In a robot arm, this part sits on the elbow reducer's output and carries the forearm's roll bearings. Take the forearm's axis as datum, with the elbow's axis crossing it at right angles. The reducer's output face is 31 mm to one side: 52 mm across, with six M4 threads on a 43 mm circle, two of them in line with the forearm, and two 4 mm dowel holes on the same circle, across it. It stands 2 mm proud of the reducer's fixed case, which is 70 mm across and must not be touched. The forearm's 25 mm shaft runs in two 6805 bearings (37 mm outside, 7 mm wide), with a 28.6 mm spacer between them. A roll actuator behind, beyond a 4 mm plate, has four M4 threads on a 48 mm circle. The joint carries 35 N m. Make one a year.

Two crossing axes and a flat face call for a milled block, in 6061-T6. It is 60 mm long with a bearing seat in each end, so the bearing centres are 53 mm apart and 35 N m loads each with 660 N.

On the reducer's side a recess 1 mm deep centres the output. Only four of its six screws are used, because the two in line with the forearm would run through the shaft's bore. They go in from the far side, with their heads sunk. Two pressed dowels back them up; alone they would see 35 / 0.043 = 810 N each.

Four long screws run lengthwise to the actuator. Where two of them pass the reducer's screws, only 0.9 mm of wall remains, because both bolt circles are given. The dowel spacing is tight and may need fitting by hand.

CAD program (build123d, mm):

```python
"""Elbow block."""

from functools import cache
from math import cos, radians, sin
from build123d import *

CLEARANCE = {3: 3.4, 4: 4.5, 5: 5.5, 6: 6.6, 8: 9.0}  # ISO 273 medium
COUNTERBORE = {3: 6.2, 4: 8.0, 5: 10.0}
BEARINGS = {"6812": (60, 78, 10), "6906": (30, 47, 9), "7005": (25, 47, 12), "6805": (25, 37, 7)}  # bore, outside, width
LEAD_IN = 0.5
PRESS = 0.02  # interference of bearing seats and dowels
UP = (0, 0, 1)
PLUS_X = (1, 0, 0)
MINUS_X = (-1, 0, 0)


def circle(pcd, count, z, start=0):
    """Points of a bolt circle about Z."""
    return [(pcd / 2 * cos(a := radians(start + 360 * k / count)), pcd / 2 * sin(a), z) for k in range(count)]


SHAFT_SHOULDER = 28.6
FOREARM_PCD = 48
SIZE_25 = (85, 37, 64)
REDUCERS = {"turret": (*SIZE_25, (48, 8, 5, 0), (75, 8, 4, 22.5)), "shoulder": (*SIZE_25, (48, 8, 5, 22.5), (75, 8, 4, 22.5)), "elbow": (70, 36, 52, (43, 6, 4, 0), (62, 8, 3, 22.5))}
PILOT_DEPTH = 1
DOWEL = (4, 12)
DOWEL_DRILL = 3.8
BLOCK_R = 30
BLOCK_FACE = 32
BLOCK_BOLT_X = -14
BLOCK_SINK = 12
BLOCK_BOLTS = [(BLOCK_BOLT_X, y, z) for start in (60, 120) for z, y, _ in circle(REDUCERS["elbow"][3][0], 2, 0, start)]
BLOCK_DOWELS = [(BLOCK_FACE - PILOT_DEPTH, side * REDUCERS["elbow"][3][0] / 2, 0) for side in (1, -1)]


def facing(way, points):
    """Places at these points whose Z looks that way: out of a hole, or along a screw from tip to head."""
    return [Plane(p, z_dir=way).location for p in points]


def slab(outline, z0, z1, plane=Plane.XY, mode=Mode.ADD):
    """Extrudes a sketch, or a list of corners, from z0 to z1 of that plane."""
    with BuildSketch(plane.offset(z0)) as face:
        Polygon(*outline, align=None) if isinstance(outline, list) else add(outline)
    extrude(face.sketch, z1 - z0, dir=plane.z_dir, mode=mode)


def drilled(way, points, d, depth):
    with Locations(*facing(way, points)):
        Cylinder(d / 2, depth, align=(Align.CENTER, Align.CENTER, Align.MAX), mode=Mode.SUBTRACT)


def mouth(way, points, d, size=LEAD_IN):
    """A 45 degree chamfer at the mouth of a hole."""
    with Locations(*facing(way, points)):
        Cone(d / 2, d / 2 + size, size, align=(Align.CENTER, Align.CENTER, Align.MAX), mode=Mode.SUBTRACT)


def seat(way, points, d, depth):
    drilled(way, points, d, depth)
    mouth(way, points, d)


def reamed(way, points, d, depth, drill):
    """A blind reamed hole, with the drill's point below it."""
    drilled(way, points, d, depth)
    drilled(way, points, drill, depth + 0.5)
    with Locations(*facing(way, points)), Locations((0, 0, -depth - 0.5)):
        Cone(0, drill / 2, 0.3 * drill, align=(Align.CENTER, Align.CENTER, Align.MAX), mode=Mode.SUBTRACT)


def counterbored(way, points, size, depth, sink):
    drilled(way, points, CLEARANCE[size], depth)
    drilled(way, points, COUNTERBORE[size], sink)


def block_outline():
    with BuildSketch() as outline:
        Circle(BLOCK_R)
        Rectangle(BLOCK_FACE, 2 * BLOCK_R, align=(Align.MIN, Align.CENTER))
    return outline.sketch


@cache
def make_elbow_block():
    _, outside, width = BEARINGS["6805"]
    with BuildPart() as block:
        slab(block_outline(), -BLOCK_R, BLOCK_R)
        drilled(UP, [(0, 0, BLOCK_R)], SHAFT_SHOULDER + 1.4, 2 * BLOCK_R)
        for end in (1, -1):
            seat((0, 0, end), [(0, 0, end * BLOCK_R)], outside - PRESS, width)
            drilled((0, 0, end), [(0, 0, end * BLOCK_R)], outside - 4, width + 1)
        counterbored(UP, circle(FOREARM_PCD, 4, BLOCK_R), 4, 2 * BLOCK_R, BLOCK_SINK)
        seat(PLUS_X, [(BLOCK_FACE, 0, 0)], REDUCERS["elbow"][2], PILOT_DEPTH)
        reamed(PLUS_X, BLOCK_DOWELS, DOWEL[0] - PRESS, DOWEL[1] / 2, DOWEL_DRILL)
        counterbored(MINUS_X, [(-BLOCK_R, y, z) for _, y, z in BLOCK_BOLTS], 4, BLOCK_R + BLOCK_FACE, BLOCK_R + BLOCK_BOLT_X)
    return block.part


result = make_elbow_block()
```
